Make 4 a year of an upright that holds a camera above an underwater vehicle and lets the crew tilt it 15 degrees each way by hand. Heights are from the frame's top face, where the post stands: a bracket beside it takes two M4 screws at 22 and 39 mm, and the camera's 6 mm thick tab lies flat against the post with M4 holes at 112 mm, about which it tilts, and 20 mm below that. The camera weighs about 0.5 kg with its axis at 159 mm, its clamp comes down to 12.8 mm above the tilting point, and the vehicle may hang in any direction in fresh water.

The tab needs one bolt to turn on and a second to set the angle. So the post has a 4.1 mm hole at 112 mm and, 20 mm below it, a curved slot 4.2 mm wide that spans 15 degrees each way. Tightening both bolts holds the camera by friction, and the slot's ends are the stops.

The slot is 14.6 mm across, which decides the width. Flat bar of 22.2 mm leaves 3.8 mm on each side of it. The 7.9 mm thickness is far more than 5 N of camera asks.

The bar ends 9 mm above the tilting point. At full tilt its corner rises to about 11.6 mm measured towards the clamp, still 1 mm short of it.

Two 4.5 mm holes take the bracket's screws. Flat 6061 bar is sawn to 121 mm, then drilled and slotted in one setting on the mill, and tumbled for the crew's hands.

CAD program (build123d, mm):

```python
"""Camera post, lying along x: its foot is at x = 0, so x is the height above the frame's top face."""

from build123d import *

CLEARANCE = {2.5: 2.9, 3: 3.4, 4: 4.5, 5: 5.5, 8: 9}
RAIL = 20  # slotted profile 20 x 20, slot 6
WING_HEIGHT = 270
AXIS_Z = WING_HEIGHT / 2
CAGE = 176
CAGE_TOP = AXIS_Z + CAGE / 2
CAMERA_Z = 402
CAMERA_TILT = 15
PIVOT_DROP = 47
TILT_RADIUS = 20
TILT_HOLE = 4.1
TILT_SLOT = 4.2
POST_W, POST_T, POST_LENGTH, POST_BOLTS = 22.225, 7.938, 121, (22, 39)
POST_PIVOT = CAMERA_Z - PIVOT_DROP - CAGE_TOP - RAIL

with BuildPart() as post:
    with BuildSketch():
        Rectangle(POST_LENGTH, POST_W, align=(Align.MIN, Align.CENTER))
        with Locations(*[(at, 0) for at in POST_BOLTS]):
            Circle(CLEARANCE[4] / 2, mode=Mode.SUBTRACT)
        with Locations((POST_PIVOT, 0)):
            Circle(TILT_HOLE / 2, mode=Mode.SUBTRACT)
        with BuildLine(mode=Mode.PRIVATE) as way:
            CenterArc((POST_PIVOT, 0), TILT_RADIUS, 180 - CAMERA_TILT, 2 * CAMERA_TILT)
        SlotArc(way.edge(), TILT_SLOT, mode=Mode.SUBTRACT)
    extrude(amount=POST_T)

result = post.part
```
